The upper arm of a heavy robot, between shoulder and elbow. It carries the forearm and a 210 kg load, and a balancing cylinder pulls on it.

Datum: shoulder axis; x toward the elbow, z up with the arm level; depth measured outward from the shoulder reducer's seat, the floor of its register.
- Shoulder reducer: 280 mm register 5 mm deep, twelve M20 on 220 mm.
- Elbow reducer: at x = 1,150, same plane and side; 216 mm register 5 mm deep, twelve M16 on 172 mm.
- Both are bolted from the outer side. Each takes a 10 mm dowel on its bolt circle, toward +x.
- Cylinder's rod eye: 44 mm wide, 40 mm pin at x = 0, z = 200, centred 95 mm out. Pull up to 82 kN.
- With the arm fully dipped, the 36 mm rod crosses the shoulder 63 mm from its axis.
- Peak torque at the elbow 12.8 kN·m.
- Threads for cable clamps and two box brackets, and three M6 on 130 mm for a cover over each hub's pocket; end-stop noses at both joints, each with an M8 thread for a mastering gauge.
- Annual need: 25.

A hollow box carries bending and twist with least metal, and its hubs, ear and stop noses grow out of it. A sand casting makes that in one piece at 25 a year; a weldment would need many fitted plates. Ductile iron takes the shocks at the stops.

Walls are 15 mm on the flats. Along the rounded outer edges they thin to about 10 mm at the narrowest section and 8 mm near the elbow. The narrowest section is about 258 × 138 mm. Taken as a square box, 12.8 kN·m stresses it with 18 MPa; its rounded, thinner edges raise that to about 22 MPa, so strength is ample.

Both reducer seats lie in one plane and are milled from one side. Deep round pockets on the outer side let the bolts in.

The ear is a fork with a 50 mm slot, 3 mm clear of the eye on each side. Its thinner land is 29 mm, so half the pull presses with 41,000 / (29 × 40) = 35 MPa. A scoop across the shoulder hub passes 12 mm under the rod when the arm dips.

CAD program (CadQuery, mm):

```python
"""Link arm. The shoulder axis is the y axis; outward is -y, and the reducers' seats lie at y = -175."""

import math
import cadquery as cq

X = cq.Vector(1, 0, 0)
Y = cq.Vector(0, 1, 0)
PITCH = {3: 0.5, 4: 0.7, 5: 0.8, 6: 1, 8: 1.25, 10: 1.5, 12: 1.75, 16: 2, 20: 2.5, 24: 3}
TAP_DRILL = {3: 2.5, 4: 3.3, 5: 4.2, 6: 5, 8: 6.8, 10: 8.5, 12: 10.2, 16: 14, 20: 17.5, 24: 21}
DRILL_POINT = 0.3
STOCK = 3  # on the machined faces of castings
LEAD_IN, LEAD_SLOPE = 1.5, math.tan(math.radians(30))  # at the mouth of each seat
LUG_DRAFT = 2


def facing(way, x=0, y=0, z=0):
    """The plane through a point that looks along way."""
    return cq.Plane(cq.Vector(x, y, z), Y if abs(way.x) > 0.9 else X, way)


def raised(face, lift):
    return cq.Plane(face.origin + face.zDir * lift, face.xDir, face.zDir)


def polar(r, angle, x=0, y=0):
    return x + r * math.cos(math.radians(angle)), y + r * math.sin(math.radians(angle))


def circle_of(count, d, first=None):
    """Points on a bolt circle, half a step off the axes unless the first angle is given."""
    return [polar(d / 2, (180 / count if first is None else first) + k * 360 / count) for k in range(count)]


def square(x0, x1, y0, y1):
    return [(x0, y0), (x1, y0), (x1, y1), (x0, y1)]


class Holes:
    """Like holes in a face that looks out of the metal. kind: through, flat, pin (reamed to the drill's point), tap or nut (tapped through)."""

    def __init__(self, face, spots, d, depth, kind="through"):
        self.face, self.spots, self.d, self.depth, self.kind = face, spots, d, depth, kind


class Seat:
    """A round milled face (depth 0) or bore in a casting."""

    def __init__(self, face, d, depth=0):
        self.face, self.d, self.depth = face, d, depth


def dowels(face, *spots):
    return Holes(face, list(spots), DOWEL_D, DOWEL_LENGTH / 2 + 1, "pin")


def round_from(face, r, angle, lift=0):
    """The plane at a point round the face's axis, its x pointing outward."""
    return cq.Plane(cq.Location(face) * cq.Location((0, 0, 0), (0, 0, 1), angle) * cq.Location((r, 0, lift)))


def looking(plane, way):
    return cq.Plane(cq.Location(plane) * cq.Location(facing(way)))


class Cycloid:
    """A two-stage cycloidal reducer."""

    def __init__(self, flange, carrier, out_circle):
        self.flange, self.carrier, self.out_circle = flange, carrier, out_circle
        self.stop_r = flange / 2 + STOP_OUT


MIDDLE = [(0, 0)]
DOWEL_D, DOWEL_LENGTH = 10, 20
LINK_LENGTH = 1150
STOP_OUT = 47
REDUCER_2 = Cycloid(flange=386, carrier=280, out_circle=220)
REDUCER_3 = Cycloid(flange=304, carrier=216, out_circle=172)
OUT_SCREWS = 12
STOP_LIFT = 30
NOSE_W = 44
NOSE_T = 46
NOSE_LIFT = 12
NOSE_ANGLES = {"A2": -137, "A3": 180}  # on the link arm
GAUGE_D = 8
GAUGE_REACH = 70
GAUGE_THREAD = 45
GAUGE_LIFT = 21


def gauge_holes(face):
    return {"thread": Holes(face, MIDDLE, GAUGE_D, 20, "tap"), "way": Holes(face, MIDDLE, TAP_DRILL[GAUGE_D], GAUGE_THREAD + 3)}


def gauge_face(face, c, angle, lift):
    return looking(round_from(face, c.flange / 2 + GAUGE_REACH, angle, lift), X)


CHEEK_Y = -105
BALANCE_Y = -270
BALANCE_CRANK = 200
PIN_SEAT = 40
LINK_Y, LINK_PARTING, LINK_FLOOR, LINK_OUTER, LINK_WALL, ELBOW_Y = -170, -202, -212, -335, 15, -113
LINK_ROWS = [(-202, -205, 200, -312, -178), (10, -216, 200, -326, -178), (128, -207, 185, -328, -178), (263, -182, 158, -328, -178), (397, -158, 137, -326, -178), (530, -145, 126, -322, -178),
             (718, -137, 121, -316, -178), (879, -139, 129, -310, -178), (1013, -152, 147, -304, -178), (1140, -166, 166, -298, -178), (1317, -167, 167, -292, -178)]
HUB_2, HUB_3 = facing(Y, 0, LINK_Y), facing(Y, LINK_LENGTH, LINK_Y)
FLOOR_2, FLOOR_3 = facing(-Y, 0, LINK_FLOOR), facing(-Y, LINK_LENGTH, LINK_FLOOR)
EAR_FACE = facing(-Y, 0, -328, BALANCE_CRANK)
EYE_SLOT, HUB_HOLE = 50, 60
STOP_NOSES = {"A2": (facing(-Y, 0, CHEEK_Y), REDUCER_2), "A3": (facing(-Y, LINK_LENGTH, ELBOW_Y), REDUCER_3)}  # the face that each runs over
LINK_CLAMPS, LINK_BOX_PADS = [(390, -45), (930, -15)], [(440, 50), (760, 50)]
SCOOP_PLANE = cq.Plane(cq.Vector(0, BALANCE_CRANK, 0), cq.Vector(*polar(1, -18), 0), cq.Vector(*polar(1, -108), 0))
SCOOP = [(-400, 28), (32, 28), (175, 122), (175, 220), (-400, 220)]
HUB_POCKETS = (138, 118)
HUB_POSTS = circle_of(3, 130, 0)
LINK_SEATS = [Seat(HUB_2, 350), Seat(HUB_2, REDUCER_2.carrier, 5), Seat(HUB_3, 280), Seat(HUB_3, REDUCER_3.carrier, 5),
              Seat(EAR_FACE, 110), Seat(EAR_FACE, PIN_SEAT, 112)]
LINK_HOLES = {
    "spot 2": Holes(raised(FLOOR_2, 2), circle_of(OUT_SCREWS, REDUCER_2.out_circle), 34, 2, "flat"),
    "gear 2": Holes(FLOOR_2, circle_of(OUT_SCREWS, REDUCER_2.out_circle), 22, 37),
    "spot 3": Holes(raised(FLOOR_3, 2), circle_of(OUT_SCREWS, REDUCER_3.out_circle), 28, 2, "flat"),
    "gear 3": Holes(FLOOR_3, circle_of(OUT_SCREWS, REDUCER_3.out_circle), 17.5, 37),
    "dowel 2": dowels(raised(HUB_2, -5), (REDUCER_2.out_circle / 2, 0)),
    "dowel 3": dowels(raised(HUB_3, -5), (REDUCER_3.out_circle / 2, 0)),
    **{f"{axis} gauge {part}": holes for axis, nose in STOP_NOSES.items() for part, holes in gauge_holes(gauge_face(*nose, NOSE_ANGLES[axis], GAUGE_LIFT)).items()},
    "pin": Holes(raised(EAR_FACE, -112), MIDDLE, 24, 40, "nut"),
    "clamp": Holes(facing(-Y, y=LINK_OUTER), LINK_CLAMPS, 12, 20, "tap"),
    **{f"cover {k}": Holes(raised(floor, 2), HUB_POSTS, 6, 14, "tap") for k, floor in ((2, FLOOR_2), (3, FLOOR_3))},
    "box": Holes(facing(Y, y=LINK_Y), [(x, -z) for x, z in LINK_BOX_PADS], 12, 20, "tap")}


def spin(profile, face=cq.Plane.XY()):
    """Revolves a profile of (r, z) about the face's normal."""
    half = cq.Plane(face.origin, face.xDir, face.yDir * -1)
    return cq.Workplane(half).polyline(profile).close().revolve(360, (0, 0), (0, 1))


def spin_at(profile, face, spots):
    tool = spin(profile).val()
    return cq.Workplane(face).pushPoints(spots).eachpoint(lambda place: tool.moved(place), True)


def disc(d, z0, z1, face):
    return cq.Workplane(face).workplane(offset=z0).circle(d / 2).extrude(z1 - z0)


def boss(d, height, face, spots=MIDDLE, draft=4):
    """A drafted boss, d across at the face, that grows down from it."""
    foot = d / 2 + height * math.tan(math.radians(draft))
    return spin_at([(0, -height), (foot, -height), (d / 2, 0), (0, 0)], face, spots)


def outline(points, radius):
    return cq.Sketch().polygon([*points, points[0]]).vertices().fillet(radius).reset()


def oblong(x0, x1, y0, y1, radius):
    return outline(square(x0, x1, y0, y1), radius)


def egg(r0, r1, span):
    """Two circles, at the origin and at x = span, and their tangents."""
    a = math.degrees(math.acos((r0 - r1) / span))
    return (
        cq.Sketch()
        .arc(polar(r0, a), (-r0, 0.0), polar(r0, -a))
        .segment(polar(r0, -a), polar(r1, -a, span))
        .arc(polar(r1, -a, span), (span + r1, 0.0), polar(r1, a, span))
        .segment(polar(r1, a, span), polar(r0, a))
        .assemble()
    )


def prism(sketch, z0, z1, face):
    return cq.Workplane(face).workplane(offset=z0).placeSketch(sketch).extrude(z1 - z0)


def stack(levels, face):
    """A drafted solid through (height, sketch) levels."""
    return cq.Workplane(face).placeSketch(*[sketch.moved(cq.Location((0, 0, z))) for z, sketch in levels]).loft(ruled=True)


def hole_profile(h):
    r = h.d / 2
    if h.kind == "tap":
        core, end = TAP_DRILL[h.d] / 2, h.depth + 2 * PITCH[h.d]
        return [(0, 0), (r, 0), (r, -h.depth), (core, -h.depth), (core, -end), (0, -end - DRILL_POINT * 2 * core)]
    point = DRILL_POINT * h.d if h.kind == "pin" else 0
    return [(0, 0), (r, 0), (r, -h.depth), (0, -h.depth - point)]


def lug(plane, x0, x1, y0, y1, z0, z1):
    """Drafted toward z1; its sizes hold in the plane."""
    lean = math.copysign(math.tan(math.radians(LUG_DRAFT)), z1 - z0)
    return stack([(z, oblong(x0 + z * lean, x1 - z * lean, y0 + z * lean, y1 - z * lean, 3)) for z in (z0, z1)], plane)


def rib(x, z0, z1, y0, y1, near, far, parting):
    """The outline across a casting at x: tallest at the parting, from which both halves lean in by the draft."""
    z, half, edges = (z0 + z1) / 2, (z1 - z0) / 2, []
    for wide, power in ((y0 - parting, near), (y1 - parting, far)):
        lean = math.tan(math.radians(1.5)) * abs(wide)
        turns = [k * math.pi / 200 for k in range(201)]
        rise = [math.sin(t) ** (2 / power) if 0 < k < 200 else 0 for k, t in enumerate(turns)]
        fine = [cq.Vector(x, parting + wide * r, z + (half - lean * r) * math.copysign(abs(math.cos(t)) ** (2 / power), math.cos(t))) for t, r in zip(turns, rise)]
        run = [0]
        for a, b in zip(fine, fine[1:]):
            run.append(run[-1] + (b - a).Length)
        spots = [(sum(u <= s for u in run) - 1, s) for s in (run[-1] * k / 12 for k in range(1, 12))]
        points = [fine[0], *(fine[i] + (fine[i + 1] - fine[i]) * ((s - run[i]) / (run[i + 1] - run[i])) for i, s in spots), fine[-1]]
        ways = [cq.Vector(0, way * wide, -lean).normalized() * (run[-1] / 12) for way in (1, -1)]
        edges.append(cq.Edge.makeSpline(points, tangents=ways, parameters=list(range(13)), scale=False))
    return cq.Wire.assembleEdges(edges)


def even(rows, count):
    """Rows at even steps, on curves that pass through the given ones and never overshoot them."""
    steps = [math.hypot(b[0] - a[0], max(abs(v - u) for u, v in zip(a[1:5], b[1:5]))) for a, b in zip(rows, rows[1:])]
    rates = [[(v - u) / h for u, v in zip(a, b)] for a, b, h in zip(rows, rows[1:], steps)]
    slopes = [rates[0], *([2 * p * q / (p + q) if p * q > 0 else 0 for p, q in zip(a, b)] for a, b in zip(rates, rates[1:])), rates[-1]]
    out = []
    for i in range(count):
        s, k = i * sum(steps) / (count - 1), 0
        while k < len(steps) - 1 and s > steps[k]:
            s, k = s - steps[k], k + 1
        t, h = s / steps[k], steps[k]
        out.append([(1 + 2 * t) * (1 - t) ** 2 * a + t * (1 - t) ** 2 * h * p + t * t * (3 - 2 * t) * b + t * t * (t - 1) * h * q for a, b, p, q in zip(rows[k], rows[k + 1], slopes[k], slopes[k + 1])])
    return out


def flowing(rows, wall=0, parting=0, count=14):
    """A smooth solid through rows (x, z0, z1, y0, y1, fullness on the near side and, if it differs, the far side); with wall, the room inside it."""
    rows = [(r[0], r[1] + wall, r[2] - wall, r[3] + wall, r[4] - wall, r[5], r[-1]) for r in rows]
    return cq.Workplane(obj=cq.Solid.makeLoft([rib(*r, parting) for r in even(rows, count)]))


def round_end(row, depth):
    """Rows that close a link round its axis, from the tip inward."""
    x, z0, z1, y0, y1 = row
    narrow = lambda y, f: LINK_PARTING + (y - LINK_PARTING) * (1 - 1.3 * (1 - f) ** 4)
    return [(x + depth * (1 - math.sqrt(1 - f * f)), z0 * f, z1 * f, narrow(y0, f), narrow(y1, f)) for f in (0.14, 0.2, 0.3, 0.4, 0.5, 0.6, 0.7, 0.8, 0.87, 0.93, 0.97, 0.99)]


def link_bosses():
    return [boss(30, 44, facing(-Y, y=LINK_OUTER), LINK_CLAMPS, 6),
            boss(30, 32, LINK_HOLES["box"].face, LINK_HOLES["box"].spots, 6)]


def link_skin():
    rows = round_end(LINK_ROWS[0], 202) + LINK_ROWS[1:-1] + round_end(LINK_ROWS[-1], -167)[::-1]
    scoop = prism(outline(SCOOP, 30), -300, 500, cq.Plane(cq.Location(FLOOR_2) * cq.Location(SCOOP_PLANE)))
    ear = cq.Plane(EAR_FACE.origin, cq.Vector(0.8, 0, -0.6), -Y)
    skin = (
        flowing([(*r, 4.5, 6) for r in rows], parting=LINK_PARTING, count=44)
        .cut(scoop)
        .union(stack([(-152, egg(54, 66, 150)), (EAR_FACE.origin.y - LINK_PARTING, egg(60, 72, 150)), (-22, egg(57, 68, 150)), (-6, egg(46, 50, 150))], ear))
        .union(boss(78, 14, raised(EAR_FACE, STOCK), draft=20))
        .union(boss(320, 30, raised(HUB_2, STOCK), draft=12))
        .union(boss(250, 30, raised(HUB_3, STOCK), draft=12))
        .union(stack([(z, egg(100 + w, 36 + w, REDUCER_2.stop_r - 4)) for z, w in ((-21, 0), (0, 4), (17, 0))], round_from(facing(-Y, y=LINK_PARTING), 0, NOSE_ANGLES["A2"])))
    )
    for axis, (face, c) in STOP_NOSES.items():
        plane = round_from(face, c.stop_r, NOSE_ANGLES[axis], STOP_LIFT)
        skin = skin.union(lug(plane, -NOSE_W / 2, NOSE_W / 2, -NOSE_T / 2, NOSE_T / 2, plane.origin.y - LINK_PARTING, NOSE_LIFT - STOP_LIFT))
    for bosses in link_bosses():
        skin = skin.union(bosses)
    return skin.union(spin([(0, -18), (20, -18), (23, 0), (20, 22), (0, 22)], facing(-Y, LINK_LENGTH + 168, LINK_PARTING)))  # the lug at its tip


def link_cores():
    core = flowing([(*r, 4.5, 4.5) for r in [(90, -208, 170, -326, -178), (190, -196, 155, -328, -178), *LINK_ROWS[3:9]]], LINK_WALL, -250, 10)
    for bosses in link_bosses():
        core = core.cut(bosses)
    core = core.cut(boss(110, 16, facing(-Y, LINK_LENGTH - REDUCER_3.stop_r, -204), draft=45))  # a pad behind the stop nose
    core = core.cut(disc(316, -30, 130, FLOOR_2))
    for floor, r in zip((FLOOR_2, FLOOR_3), HUB_POCKETS):
        core = core.union(spin([(0, -80), (58, -80), (60, -45), (58, -30), (HUB_HOLE / 2, -28), (HUB_HOLE / 2, 2), (r - 8, 2), (r, 10), (r + 5, 125), (r + 3, 170), (0, 170)], floor))
    for x0, x1 in ((100, 230), (980, 1080)):
        core = core.union(prism(oblong(-278, -224, -60, 60, 20), x0, x1, facing(X)))
    fan = outline([(-130, -120), (-5, -120), (50, -60), (250, 80), (-130, 110)], 30)
    slot = prism(fan, -EYE_SLOT / 2, EYE_SLOT / 2, facing(-Y, 0, BALANCE_Y, BALANCE_CRANK)).union(disc(34, -113, 30, EAR_FACE))
    return [core, slot]


piece = link_skin()
for core in link_cores():
    piece = piece.cut(core)

for seat in LINK_SEATS:
    piece = piece.cut(disc(seat.d, -seat.depth, STOCK + 2, seat.face))
    if seat.depth:
        piece = piece.cut(spin([(0, -LEAD_IN), (seat.d / 2, -LEAD_IN), (seat.d / 2 + LEAD_IN * LEAD_SLOPE, 0), (0, 0)], seat.face))

for holes in LINK_HOLES.values():
    piece = piece.cut(spin_at(hole_profile(holes), holes.face, holes.spots))

result = piece
```
